A hand-turned worm stage tilts the torch of a welding carriage, and this piece houses it. Zero is the middle of the worm wheel on its shaft, with y along the shaft toward the rear, z up and sizes in mm. The wheel is 23 across from y -4 to 4, with a hub of 20 that ends at y 10. Behind it the 12 mm shaft runs in a bush 14 across and 6 long. The worm is upright at x -16, 14 across its thread. Its foot runs in a bush 9 across, whose flange of 12 × 1.5 has its top at z -10. An M16 × 1 plug with a 15 mm pilot, 10 long in all, bears on the worm from above. A thumb screw M5 from below locks the hub at y 7. A cover closes the front, and a hub with two M4 screws at (-12, -9.5) and (-11, 11) carries the unit from behind. The torch loads the wheel with 3 N m. 300 a year.

Two crossing bores make the housing. One from the front, 24 mm wide and 20.5 deep, takes the wheel, and a 14 mm bore goes on through the rear wall for the bush. The other comes from the top at x -16, 15 mm wide for the worm and its plug's pilot. It ends in a floor at z -11.5, where the foot bush's flange rests, with a 9 mm bore below. The bores overlap by 3.5 mm, and worm and wheel mesh there.

The torch's 3 N m becomes 3 / 0.010 = 300 N of thrust along the worm. Floor and plug take it, so the top is threaded M16 × 1 for 6.5 mm. An M3 screw from the side locks the plug.

The block is 51 × 27 × 46 mm. That leaves 8 mm under the wheel's room as thread for the M5 lock screw, and 3 mm in front of the worm. It is milled from aluminium 6061-T6 and black anodised.

The model, in OpenSCAD:

```openscad
/* Adjuster housing. */

$fn = 96;
eps = 0.01;

EDGE = 0.4;  // lead-in on shaft ends and bores
WORM_M = 1;
WEAVE_WORM_D = 12;
WEAVE_TEETH = 20;  // 20:1, lead angle 4.8 degrees, locks itself
WEAVE_WORM_X = -(WEAVE_WORM_D + WORM_M * WEAVE_TEETH) / 2;
WEAVE_PIN = 7;
ADJUSTER_X = [-32, 19];
ADJUSTER_Y = [-10.5, 16.5];
ADJUSTER_Z = [-20, 26];
ADJUSTER_SCREWS = [for (x = [-27.5, 14.5], z = [-15.5, 21]) [x, z]];
PLUG_SET_Z = 18;
HUB_FACE_SCREWS = [[-12, -9.5], [-11, 11]];
M3_PITCH = 0.5;
DRILL_POINT = 140;

// Rotations that turn +z to the direction of a hole
ALONG_X = [0, 90, 0];
ALONG_Y = [-90, 0, 0];
AGAINST_Y = [90, 0, 0];
AGAINST_Z = [180, 0, 0];

// A round cut from the face at z = 0 up to depth.
// Its flats face the axes, which keeps a wall between holes that only touch.
module bore(d, depth) {
    rotate(180 / $fn)
        translate([0, 0, -eps])
            cylinder(d = d, h = depth + eps);
}

module lead_in(d) {
    rotate(180 / $fn)
        translate([0, 0, -eps])
            cylinder(r1 = d / 2 + EDGE + eps, r2 = d / 2, h = EDGE + eps);
}

// A blind M3 thread for a screw that goes in by length
module tapped_m3(length) {
    more = 1.6 * M3_PITCH;
    drill_d = 3 - M3_PITCH;
    drill_depth = length + 2 * more;
    point = drill_d / 2 / tan(DRILL_POINT / 2);

    bore(3, length + more);
    rotate(180 / $fn)
        rotate_extrude()
            polygon([
                [0, -eps],
                [drill_d / 2, -eps],
                [drill_d / 2, drill_depth],
                [0, drill_depth + point]
            ]);
}

// A rectangle between the limits u and v
module pad(u, v, r) {
    offset(r = r)
        offset(delta = -r)
            translate([u[0], v[0]])
                square([u[1] - u[0], v[1] - v[0]]);
}

module adjuster_holes() {
    // hub
    translate([0, ADJUSTER_Y[0], 0]) rotate(ALONG_Y) {
        bore(14, ADJUSTER_Y[1] - ADJUSTER_Y[0] + eps);
        bore(24, 20.5);
        lead_in(24);
    }

    // worm and its threaded plug
    translate([WEAVE_WORM_X, 0, ADJUSTER_Z[1]]) rotate(AGAINST_Z) {
        bore(9, ADJUSTER_Z[1] - ADJUSTER_Z[0] + eps);
        bore(15, 37.5);
        bore(16, 6.5);
    }

    // threads through the walls into the bores
    translate([0, WEAVE_PIN, ADJUSTER_Z[0]])
        bore(5, 8.5);
    translate([ADJUSTER_X[0], 0, PLUG_SET_Z]) rotate(ALONG_X)
        bore(3, 9.5);

    for (p = ADJUSTER_SCREWS)
        translate([p[0], ADJUSTER_Y[0], p[1]]) rotate(ALONG_Y)
            tapped_m3(5);

    for (p = HUB_FACE_SCREWS)
        translate([p[0], ADJUSTER_Y[1], p[1]]) rotate(AGAINST_Y)
            bore(4, 12);
}

module housing() {
    difference() {
        translate([0, ADJUSTER_Y[1], 0])
            rotate([90, 0, 0])
                linear_extrude(height = ADJUSTER_Y[1] - ADJUSTER_Y[0])
                    pad(ADJUSTER_X, ADJUSTER_Z, 1);
        adjuster_holes();
    }
}

housing();
```
